- A sliding holder on the beam of a sheet lifter. Two such parts hang the beam from the lifter; four carry cross arms, which the operator moves to suit the sheet.
- Datum: the beam's axis.
- Beam: painted steel tube, 70 mm square, outer corners rounded to 8 mm.
- Outside, one flat face meets either a plate above or a 50 mm square arm below.
- Clamp: a star knob with an M8 x 16 stud in a DIN 929 weld nut 6.5 mm high, with a centring collar of 10.5 mm, acting square on the middle of one side of the beam.
- Load: up to 1.75 kN, square to the beam.
- It must slide by hand when the knob is slack.
- Indoors, oily dust; 1200 a year.

Stock tube already has the shape of this part. An 80 x 80 x 4 section in S355 is 72 mm wide inside, so by nominal sizes the 70 mm beam has 1 mm of play all round: enough for paint on both, and the knob takes it up by pushing the beam against the far wall. The inner corners, rounded to 4 mm, stay clear of the beam's 8 mm ones. Two things can eat up the play. The tube's weld seam stands up inside by a millimetre or more, so it must be ground flush in each piece. And at the ends of the usual tolerances, 1% on the width and 10% on the wall, the tube is only 79.2 - 2 x 4.4 = 70.4 mm wide inside, and the beam 70.7 mm outside. So only tube that measures at least 1 mm more inside than the beam does outside, both bare, is sawn.

The piece is sawn 50 mm long. That gives a cross arm a face as wide as itself to be welded to, and the beam a 50 mm flat to line up against. In the wall that the beam rests on, half the load, up to 12 mm from a side wall's middle, gives 875 x 12 / (50 x 4² / 6) = 79 N/mm². The knob bends its own wall more: some 2 N·m by hand pushes with 2000 / (0.2 x 8) = 1250 N. On a span of 76 mm, taken as free at its ends and less an 11 mm hole, that gives 1250 x 76 / 4 / (39 x 4² / 6) = 228 N/mm², which S355 bears.

One 11 mm hole in the middle of a side takes the nut's 10.5 mm collar and lets the M8 stud through; the nut is welded over it. A 9 mm hole would be enough for the stud, but the collar is 1.5 mm too wide for it and would hold the nut off the wall. Nut, wall and play take 12.5 mm of the 16 mm stud, so it always reaches the beam.

The model, in OpenSCAD:

```openscad
// Beam sleeve. z is its own axis; the beam's lies 1 mm off it in x and in y once the beam rests and the knob, at +x, is tight.

$fn = 96;
eps = 0.01;

BEAM_W = 70;
SLEEVE_WALL = 4;
SLEEVE_L = 50;
SLEEVE_PLAY = 1;
SLEEVE_HOLE = 11;  // the hole takes the weld nut's 10.5 mm collar
BEAM_SLEEVE = BEAM_W + 2 * (SLEEVE_WALL + SLEEVE_PLAY);

module block(w, h, r, z0, z1) {
    translate([0, 0, z0])
        linear_extrude(z1 - z0)
            offset(r)
                square([w - 2 * r, h - 2 * r], center = true);
}

// A cold-formed hollow section along z, with corners of twice its wall.
module tube(w, h, wall, z0, z1) {
    r = 2 * wall;
    difference() {
        block(w, h, r, z0, z1);
        block(w - 2 * wall, h - 2 * wall, r - wall, z0 - eps, z1 + eps);
    }
}

w = BEAM_SLEEVE;

difference() {
    tube(w, w, SLEEVE_WALL, -SLEEVE_L / 2, SLEEVE_L / 2);
    translate([w / 2 + eps, 0, 0])
        rotate([0, -90, 0])
            cylinder(d = SLEEVE_HOLE, h = SLEEVE_WALL + 2 * eps);
}
```
